A telescopic boom slides on plastic pads. The pad under its mouth sits in a window in the boom's lower wall, and this part holds it up from below.

Needs:
- Pad: 100 x 80 mm, centred, pressing down with up to 34 kN when the boom is extended.
- Boom wall: four M8 threads at 132 mm along the boom and 96 mm across it, centred on the pad. The wall is flat and 160 mm wide over the boom's sides, with weld seams near both edges: keep within 140 mm across.
- It comes off from below, so that the pad can be shimmed or changed on site.
- Rain and dust; 200 a year.

Everything here follows from 34 kN hanging on four screws. Each takes 8.5 kN, which an M8 carries.

The plate spans 132 mm between the screw rows, with the load spread over the pad's 100 mm. Its middle therefore sees 17 kN x (66 - 25) mm = 0.70 kN m. At 120 mm wide and 16 thick that is 136 N/mm² in S355. At 8 mm it would be about 545, well past yield.

The outline is 160 x 120 mm with 6 mm corners. That leaves 12 to 14 mm from each screw's centre to the edge and stays off the weld seams. The holes are 9 mm, so the cover drops on without fitting.

A flat plate, laser-cut and drilled, needs nothing more than paint, since bare S355 would rust in the rain. Shims go between it and the pad.

The model, in FreeCAD:

```python
"""Bottom pad cover. It carries the extended boom, 34 kN."""

import FreeCAD as App
import Part
from FreeCAD import Vector

CLEAR = {3: 3.4, 4: 4.5, 5: 5.5, 6: 6.6, 8: 9, 10: 11, 12: 13.5, 16: 17.5, 20: 22}
PAD_COVER = (160, 120)
BOTTOM_COVER_T = 16
PAD_SCREWS = (132, 96)


def grid(width, height, at=(0, 0)):
    return [(at[0] + i * width / 2, at[1] + j * height / 2) for i in (-1, 1) for j in (-1, 1)]


def holes(shape, d, depth, *places):
    return shape.cut([Part.makeCylinder(d / 2, depth + 2, Vector(x, y, -1)) for x, y in places])


t = BOTTOM_COVER_T

width, height = PAD_COVER
part = Part.makeBox(width, height, t, Vector(-width / 2, -height / 2, 0))
corners = [e for e in part.Edges if e.BoundBox.ZLength > t / 2]
part = part.makeFillet(6, corners)
part = holes(part, CLEAR[8], t, *grid(*PAD_SCREWS))

result = part
Part.show(result)
```
